Design the front end of a NEMA 34 servo motor. It mounts the motor, carries the front bearing and closes the body. Distances run back from the mounting face; angles are seen from the shaft end, with the top at 90°.

- Machine: pilot 73.02 mm, 2 mm high; four 5.6 mm holes on a 69.6 mm square; 86 mm square frame.
- Shaft seal 25.4 × 6.35 mm, fitted from the front.
- Bearing 6202 (35 × 11 mm), front face at 6.5, fitted from behind and held both ways. A shaft circlip, 21.2 mm over its lugs, goes on in front of it.
- Body: starts at 11, bore 76.2 mm, sealed joint. Four M4 bolts at radius 42, at 60° and every 90°, heads below the face; 3 mm dowel at radius 40.8, 282°.
- Coil heads reach forward to 18, between radius 22 and 32; the rotor starts at 23.5.
- Loads: 230 N radial and 160 N forward at the bearing, 6.3 N m.
- Hosed down, about 90 °C. 3,000 a year.

The part needs a bearing hub, a spigot and room for coil heads in one piece, so it is die-cast in A380 and turned where it locates.

- The 11 mm plate is hollowed from behind to a 4 mm wall at the pilot. The coil heads lie round the hub and stop at 18 mm, 2 mm behind the spigot, so the hollow is not for them: it saves weight and keeps the walls even. Four 4 mm ribs tie the hub to the rim, and small cores thin the heavy corners.
- The hub is 42 mm across at its end and stops at 22.5 mm, 1 mm short of the rotor.
- The bearing seats against a shoulder. Behind it an M37 × 1 thread takes a clamp ring; the seat ends 0.3 mm short of the bearing's rear face, so the ring presses on the bearing and not on the casting.
- The throat is 23.5 mm, which lets the circlip through from the front.
- The seal's seat is 6.8 mm deep from the pilot's face, with its floor 4.8 mm behind the mounting face. Inch seals run up to 0.38 mm over their width, so the 6.35 mm seal can measure 6.73 mm, and it still stays 0.07 mm below the pilot. In a seat only 6 mm deep it would stand 0.35 mm proud at its nominal width, and could hold the flange off a machine whose recess just clears the pilot. The room in front of the bearing starts at 5.8 mm, which leaves 1 mm of metal behind the seal; the 1 mm thick circlip reaches 0.3 mm into the throat, 1.15 mm clear all round.
- A 5 mm spigot, 0.04 mm under the body's bore, carries an O-ring groove with its floor 1.15 mm from that bore: 23% squeeze on a 1.5 mm cord.
- Counterbores 5 mm deep sink the 4 mm bolt heads by 1 mm.
- Paint covers the outside; the mounting face, the pilot and the joint with the body stay bare, the pilot for its fit and the joint for the protective earth.

CAD program (FreeCAD, mm):

```python
"""Front flange. z = 0 is the mounting face and z runs forward along the shaft, so distances back from the face are negative; y is up."""

import FreeCAD as App
import Part
from FreeCAD import Vector
from math import cos, hypot, radians, sin, tan


def polar(r, angle):
    return r * cos(radians(angle)), r * sin(radians(angle))


def slope(length, angle):
    return length * tan(radians(angle))


CLEARANCE_HOLE = {2.5: 2.9, 3: 3.4, 4: 4.5}
DRILL_POINT = 140
LEAD_IN = 0.5
O_DEPTH = 1.15
O_WIDTH = 2.15
O_START = 1.2
FLANGE_W, FLANGE_T, FLANGE_R, FLANGE_DRAFT = 86, 11, 4, 1.5
PILOT_D, PILOT_H, PILOT_LEAD = 73.02, 2, 0.3
MOUNT_PITCH, MOUNT_HOLE = 69.6, 5.6
TIE_SINK, TIE_COUNTERBORE = 5, 7.5
TIE_M = 4
TIE_AT = [polar(42, 60 + 90 * k) for k in range(4)]
SEAL_D = 25.4
SEAL_Z = -4.8  # keeps the widest 6.35 seal below the pilot's face
SPIGOT_L, SPIGOT_BORE, SPIGOT_PLAY = 5, 69.6, 0.04
DOWEL_AT = polar(40.8, 282)
DOWEL_HOLE = 3.1
DOWEL_DEPTH = 6
FRONT_HUB_D, FRONT_HUB_Z, FRONT_WALL_Z = 42, -22.5, -2
THROAT_D, RELIEF_D, RELIEF_Z = 23.5, 30, -5.8
POCKETS = ((4, 41.4, 20), (6.4, 44.2, 33.5), (4.6, 41.8, 46), (3.6, 41.1, 72), (3.2, 47.5, 53.5))  # diameter, radius and angle of the cores in each corner
RIB_W, CORE_DRAFT, CAST_R = 4, 3, 1.5
MOUTH_BORE = 76.2
FRONT_BEARING, FRONT_BEARING_Z = (15, 35, 11, 21.4), -6.5  # 6202, locating
LOCK_M = 37
LOCK_PITCH = 1
LOCK_CHAMFER = 0.6
LOCK_RELIEF_D = 37.2
LOCK_RELIEF_W = 1.3
LOCK_GAP = 0.3
COLLAR_Z = FRONT_BEARING_Z - FRONT_BEARING[2]
SEAT_END_Z = COLLAR_Z + LOCK_GAP


def turned(*points):
    """A solid of revolution about z from its (diameter, z) outline."""
    outline = [Vector(d / 2, 0, z) for d, z in points]
    face = Part.Face(Part.makePolygon(outline + outline[:1]))
    return face.revolve(Vector(0, 0, 0), Vector(0, 0, 1), 360)


def ring(outside, bore, z0, z1):
    return turned((bore, z0), (outside, z0), (outside, z1), (bore, z1))


def cylinder(d, z0, z1, at=(0, 0)):
    return Part.makeCylinder(d / 2, z1 - z0, Vector(*at, z0))


def point_length(d):
    return slope(d / 2, 90 - DRILL_POINT / 2)


def drilled(d, depth):
    """The room of a blind hole, from z = 0 down."""
    return turned((0, 0), (d, 0), (d, -depth), (0, -depth - point_length(d)))


def edges_at(part, z, within):
    """The edges that lie flat at z inside a diameter."""
    found = []
    for e in part.Edges:
        first, last = e.ParameterRange
        points = [e.valueAt(first + t * (last - first)) for t in (0, 0.5, 1)]
        if all(abs(p.z - z) < 1e-4 and hypot(p.x, p.y) < within / 2 for p in points):
            found.append(e)
    return found


MOUNT_AT = [(x * MOUNT_PITCH / 2, y * MOUNT_PITCH / 2) for x, y in ((1, 1), (-1, 1), (-1, -1), (1, -1))]


def rounded_square(width, r, z):
    c = width / 2 - r
    arcs = []
    for k, (x, y) in enumerate(((1, 1), (-1, 1), (-1, -1), (1, -1))):
        circle = Part.Circle(Vector(x * c, y * c, z), Vector(0, 0, 1), r)
        arcs.append(Part.Arc(circle, radians(90 * k), radians(90 * k + 90)))
    edges = []
    for k, arc in enumerate(arcs):
        edges.append(arc.toShape())
        edges.append(Part.LineSegment(arc.EndPoint, arcs[(k + 1) % 4].StartPoint).toShape())
    return Part.Wire(edges)


def rectangle(x, length, width, z):
    """A rectangle at height z, centred on (x, 0)."""
    x0, x1, y = x - length / 2, x + length / 2, width / 2
    return Part.makePolygon([Vector(x0, -y, z), Vector(x1, -y, z), Vector(x1, y, z), Vector(x0, y, z), Vector(x0, -y, z)])


def flange_casting():
    """The front flange before its bores and holes are cut."""
    back = -FLANGE_T
    shrink = slope(FLANGE_T, FLANGE_DRAFT)
    plate = Part.makeLoft([rounded_square(FLANGE_W, FLANGE_R, 0),
                           rounded_square(FLANGE_W - 2 * shrink, FLANGE_R - shrink, back)], True, True)
    pilot = cylinder(PILOT_D, 0, PILOT_H)
    spigot = cylinder(MOUTH_BORE - SPIGOT_PLAY, back - SPIGOT_L, back)
    casting = plate.multiFuse([pilot, spigot]).removeSplitter()

    # Hollow behind the front wall, with the bearing hub in its middle
    flare = 2 * slope(FRONT_WALL_Z - FRONT_HUB_Z, CORE_DRAFT)
    floor_d = SPIGOT_BORE - 2 * slope(FRONT_WALL_Z + FLANGE_T, CORE_DRAFT)
    casting = casting.cut(turned((0, FRONT_WALL_Z), (floor_d, FRONT_WALL_Z), (floor_d + flare, FRONT_HUB_Z), (0, FRONT_HUB_Z)))
    root_d = FRONT_HUB_D + flare
    hub = turned((0, FRONT_WALL_Z), (root_d, FRONT_WALL_Z), (FRONT_HUB_D, FRONT_HUB_Z), (0, FRONT_HUB_Z))
    casting = casting.fuse(hub).removeSplitter()

    rib_x, rib_l = (FRONT_HUB_D + SPIGOT_BORE) / 4, (SPIGOT_BORE - FRONT_HUB_D) / 2 + 3
    rib_top = FRONT_WALL_Z + 1
    shrink = slope(rib_top - back, CORE_DRAFT)
    rib = Part.makeLoft([rectangle(rib_x, rib_l, RIB_W, rib_top),
                         rectangle(rib_x, rib_l - 2 * shrink, RIB_W - 2 * shrink, back)], True, True)
    ribs = [rib.rotated(Vector(0, 0, 0), Vector(0, 0, 1), 45 + 90 * k) for k in range(4)]
    casting = casting.multiFuse(ribs).removeSplitter()
    casting = casting.makeFillet(CAST_R, edges_at(casting, FRONT_WALL_Z, SPIGOT_BORE))

    depth = FRONT_WALL_Z + 1 - back
    cores = []
    for d, r, angle in POCKETS:
        for k in range(4):
            at = Vector(*polar(r, angle + 90 * k), back)
            cores.append(Part.makeCone(d / 2, d / 2 - slope(depth, CORE_DRAFT + 1), depth, at))
    return casting.cut(cores)


def flange_bore():
    """(diameter, z) through the flange from the pilot: seal seat, throat, bearing seat, core of the lock ring's thread."""
    seat, core = FRONT_BEARING[1], LOCK_M - LOCK_PITCH
    return [(SEAL_D + 2 * LEAD_IN, PILOT_H), (SEAL_D, PILOT_H - LEAD_IN), (SEAL_D, SEAL_Z), (THROAT_D, SEAL_Z),
            (THROAT_D, RELIEF_Z), (RELIEF_D, RELIEF_Z), (RELIEF_D, FRONT_BEARING_Z), (seat, FRONT_BEARING_Z),
            (seat, SEAT_END_Z + LEAD_IN), (core, SEAT_END_Z), (core, FRONT_HUB_Z + LOCK_CHAMFER), (core + 2 * LOCK_CHAMFER, FRONT_HUB_Z)]


def spigot_cuts(bore, face, way):
    """O-ring groove and lead-in of a spigot that stands on z = face and points along way."""
    d, tip = bore - SPIGOT_PLAY, face + way * SPIGOT_L
    return [ring(bore, bore - 2 * O_DEPTH, face + way * O_START, face + way * (O_START + O_WIDTH)),
            turned((d - 2 * LEAD_IN, tip), (d, tip), (d, tip - way * LEAD_IN))]


flange = flange_casting()
flange = flange.makeChamfer(PILOT_LEAD, edges_at(flange, PILOT_H, FLANGE_W))
flange = flange.cut(turned((0, PILOT_H), *flange_bore(), (0, FRONT_HUB_Z)))
flange = flange.cut(cylinder(LOCK_M, FRONT_HUB_Z, SEAT_END_Z))
flange = flange.cut(cylinder(LOCK_RELIEF_D, SEAT_END_Z - LOCK_RELIEF_W, SEAT_END_Z))
for tool in spigot_cuts(MOUTH_BORE, -FLANGE_T, -1):
    flange = flange.cut(tool)

holes = [cylinder(MOUNT_HOLE, -FLANGE_T - 1, 1, at) for at in MOUNT_AT]
for at in TIE_AT:
    hole = cylinder(CLEARANCE_HOLE[TIE_M], -FLANGE_T - 1, 1, at)
    holes.append(hole.fuse(cylinder(TIE_COUNTERBORE, -TIE_SINK, 1, at)))
dowel = drilled(DOWEL_HOLE, DOWEL_DEPTH).rotated(Vector(0, 0, 0), Vector(1, 0, 0), 180)
holes.append(dowel.translated(Vector(*DOWEL_AT, -FLANGE_T)))
flange = flange.cut(holes)

result = flange.removeSplitter()
Part.show(result)
```
